Needed: the inlet side of a blower's scroll, 600 a year. It holds the inlet ring and carries half of the blower.

Origin: shaft axis on the face toward the wheel; x right and y up, seen from outside.

- Inlet ring: flange 200 mm across on the outer face. Its collar passes inward, and the bend behind the flange is 167 mm across. Four 3 mm rivets on a 184 mm circle, at 45°.
- Scroll strip, against the inner face: x -145 to 190, y -168 to 122, with an outlet neck up from x 92 to 190.
- Six M5 tie bolts: (-11, 124.75), (-147.75, -11), (11, -170.75), (192.75, 12), (192.75, 188.8), (89.25, 188.8).
- Outlet gasket: 18 mm wide round the neck, seated at y 216.8.
- Two M6 rubber mounts at x -140 and 185, 20.5 mm inward, tops at y -200; about 160 N together, with the gasket's push.
- A wall 41.5 mm outward; all inlet air enters through that gap.
- Damp air, ahead of the fine filter.

Air reaches the inlet only through the gap to the wall, from all sides. The foot therefore folds inward, under the scroll; turned outward, its 368 mm width would block the gap from below.

The mounts sit 20.5 mm from the fold, near the foot's ends, so only the sheet beside each one carries its load. The gasket pushes at x 141, so the mount at x 185 takes the larger share, about 115 of the 160 N. Spread at 45°, that bends some 41 mm of the fold: 115 × 20.5 / (41 × 1.5² / 6) = 153 MPa. Common galvanised sheet yields at some 200 MPa or more, so 1.5 mm is enough, but thinner sheet would not be.

The inlet hole is 168 mm, which clears the ring's 167 mm bend and lets its flange lie flat. Four 3.1 mm holes take the rivets.

The plate stands 15 mm outside the scroll at the left and top, to leave metal round the 5.5 mm tie-bolt holes. Above that it narrows to the outlet neck. There an 18 mm flange folds outward, clear of the air stream, and presses on the gasket at y 216.8.

It is laser-cut and folded twice from galvanised steel, which resists the damp. The fine filter comes only after the blower, so a cleaner surface would gain nothing.

The model, in FreeCAD:

```python
"""Inlet plate."""

import math
import FreeCAD as App
import Part
from FreeCAD import Vector

STIFF = 1.5
PLATE = 2.5
CLEAR = {3: 3.4, 4: 4.5, 5: 5.5, 6: 6.6, 10: 11}  # clearance holes
RIVET_HOLE = {3: 3.1, 4: 4.1}
OUTLET_FOAM_SET = 5.2
LOW_SEAM = 567
DECK_SEAT = 50
FAN_DECK = LOW_SEAM - DECK_SEAT / 2
FAN_Z = 320
SCROLL_W = 64
SCROLL_TOP = 122
SCROLL_LEFT = -145
SCROLL_BOTTOM = -168
SCROLL_RIGHT = 190
CUTOFF = 92
SCROLL_RADII = (10, 109, 131, 154, 176)
SCROLL_MARGIN, OUTLET_FLANGE, NECK_R = 15, 18, 10
OUTLET = FAN_DECK - OUTLET_FOAM_SET - FAN_Z
INLET_Z = PLATE + SCROLL_W
TIE, OUTLET_BOLT = CLEAR[5] / 2, OUTLET - 28
TIE_BOLTS = [(-11, SCROLL_TOP + TIE), (SCROLL_LEFT - TIE, -11), (11, SCROLL_BOTTOM - TIE),
             (SCROLL_RIGHT + TIE, 12), (SCROLL_RIGHT + TIE, OUTLET_BOLT), (CUTOFF - TIE, OUTLET_BOLT)]
FAN_FOOT = -200
FOOT_X = (-140, 185)
INLET_FOOT_Z = 46
MOTOR_L = 115
INLET_HOLE = 168
INLET_RIVET_R = 92


def circle_of(radius, count, start=0):
    angles = [math.radians(start + 360 * k / count) for k in range(count)]
    return [(radius * math.cos(a), radius * math.sin(a)) for a in angles]


INLET_RIVETS = circle_of(INLET_RIVET_R, 4, 45)


def holes(points, d, axis=Vector(0, 0, 1), depth=4):
    """Cutters for round holes at points, reaching depth to either side along axis."""
    return [Part.makeCylinder(d / 2, 2 * depth, Vector(*p) - axis * depth, axis) for p in points]


def rounded(corners):
    """A face with square corners, each given as (point, radius); radius 0 leaves it sharp."""
    points = [Vector(*p) for p, r in corners]
    bends = []
    for k, (_, r) in enumerate(corners):
        p = points[k]
        back = (points[k - 1] - p).normalize()
        ahead = (points[(k + 1) % len(points)] - p).normalize()
        middle = p + (back + ahead) * (r * (1 - math.sqrt(0.5)))
        bends.append((p + back * r, middle, p + ahead * r))
    edges = []
    for k, (_, r) in enumerate(corners):
        edges.append(Part.LineSegment(bends[k - 1][2], bends[k][0]).toShape())
        if r:
            edges.append(Part.Arc(*bends[k]).toShape())
    return Part.Face(Part.Wire(edges))


left, right = SCROLL_LEFT - SCROLL_MARGIN, SCROLL_RIGHT + OUTLET_FLANGE
neck, shoulder = CUTOFF - OUTLET_FLANGE, SCROLL_TOP + SCROLL_MARGIN
foot, top = INLET_FOOT_Z - INLET_Z, OUTLET - STIFF

# The folded sheet, with its foot and its outlet flange
section = rounded([
    ((left, FAN_FOOT, foot - SCROLL_MARGIN), 0),
    ((left, FAN_FOOT, STIFF), 2 * STIFF),
    ((left, top, STIFF), STIFF),
    ((left, top, OUTLET_FLANGE), 0),
    ((left, OUTLET, OUTLET_FLANGE), 0),
    ((left, OUTLET, 0), 2 * STIFF),
    ((left, FAN_FOOT + STIFF, 0), STIFF),
    ((left, FAN_FOOT + STIFF, foot - SCROLL_MARGIN), 0),
])
sheet = section.extrude(Vector(right - left, 0, 0))

outline = rounded([
    ((left, FAN_FOOT, -MOTOR_L), 0),
    ((right, FAN_FOOT, -MOTOR_L), 0),
    ((right, OUTLET, -MOTOR_L), 0),
    ((neck, OUTLET, -MOTOR_L), 0),
    ((neck, shoulder, -MOTOR_L), NECK_R),
    ((left, shoulder, -MOTOR_L), SCROLL_RADII[2] + SCROLL_MARGIN),
])
sheet = sheet.common(outline.extrude(Vector(0, 0, 2 * MOTOR_L)))

cutters = holes(TIE_BOLTS, CLEAR[5])
cutters += holes([(0, 0)], INLET_HOLE)
cutters += holes(INLET_RIVETS, RIVET_HOLE[3])
cutters += holes([(x, FAN_FOOT, foot) for x in FOOT_X], CLEAR[6], Vector(0, 1, 0))

result = sheet.cut(cutters).removeSplitter()
Part.show(result)
```
